- Takes liquid from a spray tank above, passes it through a strainer, and shares it between two pumps.
- Datum: the centre where four ports meet. Tank above, strainer cap below, a pump on each side.
- All four ports end 40 mm from the centre and take a union nut with a 42 x 2 mm thread, 13 mm long.
- Pipes of tank and pumps: 30 mm outside, reaching in to 28 mm from the centre. A retaining ring in a groove of each pipe, 37 mm across and 1.5 mm thick, lies between the port's end and the nut. The strainer cap has a 30 mm spigot that reaches in to 32 mm from the centre, and a flange 38.5 mm across and 2 mm thick under its nut. Each port seals on an O-ring of 29.5 x 3 mm.
- The strainer is a mesh tube, 25 mm across and 68 long. It is pushed in from below without tools, up to the tank's pipe.
- Flow: 14 L/min in, 7 L/min to each pump; up to 2 bar.
- Crop chemicals with grit; 40,000 a year.

At 2 bar the O-ring's circle, 34.8 mm across, pushes each pipe out with only about 190 N, so a moulded part is strong enough. PP-GF30 stands the chemicals.

The upright bore runs right through, 30.2 mm at the centre and 30.9 mm at the O-ring seats, so the mesh slides in from below. That leaves a ring 2.6 mm wide round it, through which strained liquid reaches both sides. The side passages are 22 mm, where 7 L/min moves at 0.3 m/s, and a shoulder lies 0.2 mm beyond the end of each pump's pipe, which its retaining ring stops at the port's end. Walls are about 3.4 mm in the barrels. The threaded collars are 5.6 mm thick round the pipes and 3.6 mm round the O-rings, where a thread 1.2 mm deep leaves 2.4 mm. At 2 bar the hoop stress there is only 0.2 x 17.4 / 2.4 = 1.5 MPa.

Every port has the same mouth: a 4 mm deep seat for the O-ring that flares over its last 1.6 mm, so the ring isn't cut as it goes in. Four slides core the ports. The outside threads are cut on a lathe afterwards.

The part in build123d (millimetres):

```python
"""Strainer cross. Takes the tank's outlet above, a pump on each side and the strainer from below."""

from build123d import *

PIPE_D = 30
UNION_D = 42
UNION_END = 40
CUT = Mode.SUBTRACT


def outline(corners):
    """A face through (x, y) or (x, y, corner radius)."""
    points = [c[:2] for c in corners]
    turn = sum(a[0] * b[1] - a[1] * b[0] for a, b in zip(points, points[1:] + points[:1]))
    with BuildSketch() as sketch:
        Polygon(*(points if turn > 0 else points[::-1]), align=None)
        for x, y, r in (c for c in corners if len(c) > 2 and c[2] > 0):
            fillet(sketch.vertices().sort_by_distance((x, y, 0))[0], r)
    return sketch.face()


def spun(profile, at=Plane.XY):
    """The profile (r, z) revolved about the plane's z."""
    with BuildPart() as body:
        revolve(Plane.XZ * outline(profile), Axis.Z)
    return body.solid().moved(at.location)


def turned(profile, at=Plane.XY, mode=Mode.ADD):
    add(spun(profile, at), mode=mode)


X = Vector(1, 0, 0)
Z = Vector(0, 0, 1)
STUB_END = UNION_END - 12
PORTS = [Plane((0, 0, 0), z_dir=way) for way in (X, -X, Z, -Z)]
UNION_RING, GLAND_FLARE, GLAND_LEAD = 3, 0.6, 1.6  # every edge that passes an O-ring has a lead-in


def cross_bore(at):
    """The core of one port: a seat for the O-ring, and a socket for the pipe."""
    r, seat = PIPE_D / 2, PIPE_D / 2 + 0.8 * UNION_RING
    inner = [(0, 0), (r + 0.1, 0)] if at.z_dir.Z else [(0, 8), (11, 8), (11.2, STUB_END - 0.2), (r + 0.35, STUB_END - 0.2)]
    mouth = [(seat + 0.04, UNION_END - GLAND_LEAD), (seat + GLAND_FLARE, UNION_END), (seat + GLAND_FLARE, UNION_END + 1)]
    return spun([*inner, (r + 0.45, UNION_END - 4), (seat, UNION_END - 4), *mouth, (0, UNION_END + 1)], at)


with BuildPart() as part:
    for at in PORTS:
        r = 18.5 if at.z_dir.Z else 14.3
        turned([(0, 0), (r, 0), (r, 23.5), (UNION_D / 2, 26), (UNION_D / 2, UNION_END - 1.5), (UNION_D / 2 - 2, UNION_END), (0, UNION_END)], at)
    add([cross_bore(at) for at in PORTS], mode=CUT)

result = part.part
```
